A link is needed between an eccentric's strap and the eye that drives a small steam valve, 30 a year. Taking the strap's centre as datum, its boss ends 15.5 mm up with an M3 hole 5.2 mm deep, and a threaded lock ring 2 mm thick goes on top; the eye's socket, 3.05 mm across and 3.5 mm deep, opens downwards at 39.5 mm and stands 1.5 mm to one side, along the shaft. The eye is silver-soldered. Allow 30 N of push and pull, up to 1,000 times a minute, with hot water and oil dripping from a gland above.

The two ends are out of line by 1.5 mm, so I joggle a 3 mm rod instead of machining a cranked one. It must bend, solder and stand hot water: 304 stainless does all three, where the free-cutting grades tend to crack in a bend.

The joggle's corners lie at 24 and 33 mm, with bends of 12 mm radius, four diameters. That leaves a straight foot for the thread and ring, and a straight top for the socket.

The foot starts at 11.2 mm, which puts 4.3 mm in the boss. The thread runs up to 18.5 mm, 1 mm past the ring. The top ends at 42.5 mm, 3 mm inside the socket and 0.5 mm short of its floor.

The offset bends the rod by 30 × 1.5 = 45 N·mm, only 38 MPa at the thread's 2.3 mm root.

CAD program (CadQuery, mm):

```python
"""HP eccentric rod."""

import math
import cadquery as cq

HP_STRAP_X = -19
HP_VALVE = (-20.5, 19)
STRAP_BOSS = 15.5
HP_LINK_L = 46
SPINDLE_D = 3
EYE_TAIL = 6.5
EYE_SOCKET = 3.5
LINK_FOOT = STRAP_BOSS - 4.3
HP_SET, HP_LINK_BEND = HP_VALVE[0] - HP_STRAP_X, 12
HP_LINK = [(0, LINK_FOOT), (0, 24), (HP_SET, 33), (HP_SET, HP_LINK_L - EYE_TAIL + EYE_SOCKET - 0.5)]  # x, z

foot, low, high, top = HP_LINK
slope = math.atan2(high[0] - low[0], high[1] - low[1])  # from upright
t = HP_LINK_BEND * math.tan(abs(slope) / 2)  # corner to tangent point
dx, dz = t * math.sin(slope), t * math.cos(slope)

path = (
    cq.Workplane("XZ")
    .moveTo(*foot)
    .lineTo(low[0], low[1] - t)
    .tangentArcPoint((low[0] + dx, low[1] + dz), relative=False)
    .lineTo(high[0] - dx, high[1] - dz)
    .tangentArcPoint((high[0], high[1] + t), relative=False)
    .lineTo(*top)
    .wire()
)

result = cq.Workplane("XY", origin=(0, 0, LINK_FOOT)).circle(SPINDLE_D / 2).sweep(path)
```
